- **What it does:** hangs inside a machine tool's column and relieves the vertical feed screw of part of a carriage and head of about 5 t. At least 30 kN must stay on the screw, so that an upward cut of 30 kN cannot lift the nut off its flank.
- **Chains:** two, 228 mm either side of the centre. Their anchors have M24 studs 48 mm long and stand 65 mm above the weight.
- **Guides:** two upright rods of 39.94 mm, 130 mm either side of the centre, in the plane of the chains.
- **Room:** 740 mm wide; 187 mm in front of the rods' plane and 210 mm behind it. The height is 2,570 mm, of which 1,200 mm is needed for travel.
- **Motion:** about 5 mm/s, opposite to the carriage.
- **Surroundings:** closed column, oil mist, no access in normal use.
- **Yearly need:** 12.

To leave 30 kN on the screw, the weight may not exceed 5 - 3.06 = 1.94 t. The head's mass is only an estimate, and this limit is no firmer.

A block of 360 x 720 x 1,100 mm fits the shaft with 7 mm to spare at the front and 10 mm at each side. Less its recesses it holds 0.26 m³, which in grey iron at 7.2 t/m³ is about 1.88 t. That leaves 3.12 t, or 30.6 kN, on the screw. This is enough, but not if carriage and head turn out more than 0.06 t lighter than estimated. They must be weighed before the first weight is cast, and the block made 60 mm shorter for each 0.1 t that they fall short of 5 t. Iron is cheap mass and casts to this shape from a foam pattern, which suits twelve a year.

A guide hole 1,100 mm deep would wander. Two cast recesses, 60 mm wide and open to one face, leave only 100 mm to drill at each end. The 40.5 mm holes give the rods 0.56 mm of play, and bearing only at the ends keeps the weight upright.

The recesses shift the centre of mass by some 6 mm. The rods feel that as only 18,400 x 0.0064/1.0 = 120 N.

Each chain's M24 thread carries about 9 kN.

CAD program (FreeCAD, mm):

```python
"""Counterweight."""

import math
import FreeCAD as App
import Part
from FreeCAD import Vector

CHAIN_Y = 228
WEIGHT_SIZE = (360, 720, 1100)
GUIDE_Y = 130
GUIDE_D = 40
GUIDE_HOLE = 40.5
GUIDE_LAND = 100


def about(middle, size):
    return middle - size / 2, middle + size / 2


def block(x, y, z, r):
    """A block over the spans x, y and z; r rounds the edges along z."""
    solid = Part.makeBox(x[1] - x[0], y[1] - y[0], z[1] - z[0], Vector(x[0], y[0], z[0]))
    return solid.makeFillet(r, [e for e in solid.Edges if e.BoundBox.ZLength > 1])


PITCHES = {4: 0.7, 5: 0.8, 6: 1, 8: 1.25, 12: 1.75, 16: 2, 20: 2.5, 24: 3, 30: 3.5, 36: 4, 48: 5}


def tapped(place, d, pitch, deep):
    """A tapped hole from its place along -z."""
    core = round(d - pitch, 1) if d < 15 else math.floor(2 * (d - pitch) + 0.2) / 2
    drilled = deep + 2 * pitch
    down = Vector(0, 0, -1)
    thread = Part.makeCylinder(d / 2, deep, place, down)
    return thread.fuse(Part.makeCylinder(core / 2, drilled, place, down))


length, width, high = WEIGHT_SIZE
weight = block(about(0, length), about(0, width), (0, high), 25)

cuts = []
for y in (-GUIDE_Y, GUIDE_Y):
    cuts.append(Part.makeCylinder(GUIDE_HOLE / 2, high, Vector(0, y, 0)))
for y in (-GUIDE_Y, GUIDE_Y):
    cuts.append(block((-GUIDE_D, length), about(y, 60), (GUIDE_LAND, high - GUIDE_LAND), 20))  # cast recesses, so that the rods bear only at the ends
for y in (-CHAIN_Y, CHAIN_Y):
    cuts.append(tapped(Vector(0, y, high), 24, PITCHES[24], 56))

for tool in cuts:
    weight = weight.cut(tool)

result = weight.removeSplitter()
Part.show(result)
```
